This part carries a camera on its tilt servo, inside a dry, sealed housing. The datum is the tilt axis, which runs along y; x points forward and z up, with the origin at the camera's centre.

The servo's horn is a 20 mm disc with its face at y = -36, tapped M3 at x = ±7, z = 0. The camera body is 60 mm long, 50 mm wide and 50 mm high, weighs 0.26 kg, and has two M4 holes in its underside at x = ±10, y = 0. Its lens looks along +x and must stay clear.

The camera swings 30 degrees up and down at 30 degrees a second. Screws must be reachable with a straight key before the assembly goes into the housing. We build six a year.

The load is tiny: 0.26 kg at 36 mm from the horn is 0.09 N m. The shape is therefore set by the two screw patterns, and at six a year it is printed from PA12 powder without a tool.

It is an L. The upright is 34 mm wide and 4 mm thick and lies on the horn's face. The floor is 5 mm thick and runs from y = -36 to y = 20 under the camera. The weakest section is the upright's across the M3 holes, 27.2 x 4 mm, where the bending stress is about 1.3 MPa; printed PA12 bears over 40 MPa.

The upright's inner face is at y = -32 and the camera's side at y = -25. That leaves 7 mm for the M3 heads, which are 3 mm high. The upright stops at z = 14, above the M3 holes. Both pairs of holes have clearance, 3.4 and 4.5 mm. The M3 screws are tightened before the camera goes on, because it then covers their heads and no straight key reaches them. The camera is squared up on its M4 screws, which are tightened from below. Nothing stands ahead of the lens.

The model, in CadQuery:

```python
"""Camera cradle. About the tilt axis."""

import cadquery as cq

SIDES = (-1, 1)  # aft, fore
CLEAR = {2.5: 2.9, 3: 3.4, 4: 4.5, 5: 5.5, 6: 6.6, 8: 9, 10: 11, 12: 13.5, 20: 22}
CAMERA = dict(post=-75, servo=(46, 34, 28), body=(60, 50, 50))

CRADLE_Y = CAMERA["post"] + CAMERA["servo"][1] + 5

floor = -CAMERA["body"][2] / 2
plate = cq.Workplane("XY", origin=(0, CRADLE_Y, floor - 5)).box(
    34, 4, 19 - floor, centered=(True, False, False)
)
base = cq.Workplane("XY", origin=(0, CRADLE_Y, floor - 5)).box(
    34, 20 - CRADLE_Y, 5, centered=(True, False, False)
)
base_holes = (
    cq.Workplane("XY")
    .rarray(20, 1, 2, 1)
    .circle(CLEAR[4] / 2)
    .extrude(50, both=True)
)
plate_holes = (
    cq.Workplane("XZ", origin=(0, CRADLE_Y + 5, 0))
    .pushPoints([(s * 7, 0) for s in SIDES])
    .circle(CLEAR[3] / 2)
    .extrude(6)
)

result = plate.union(base).cut(base_holes).cut(plate_holes)
```
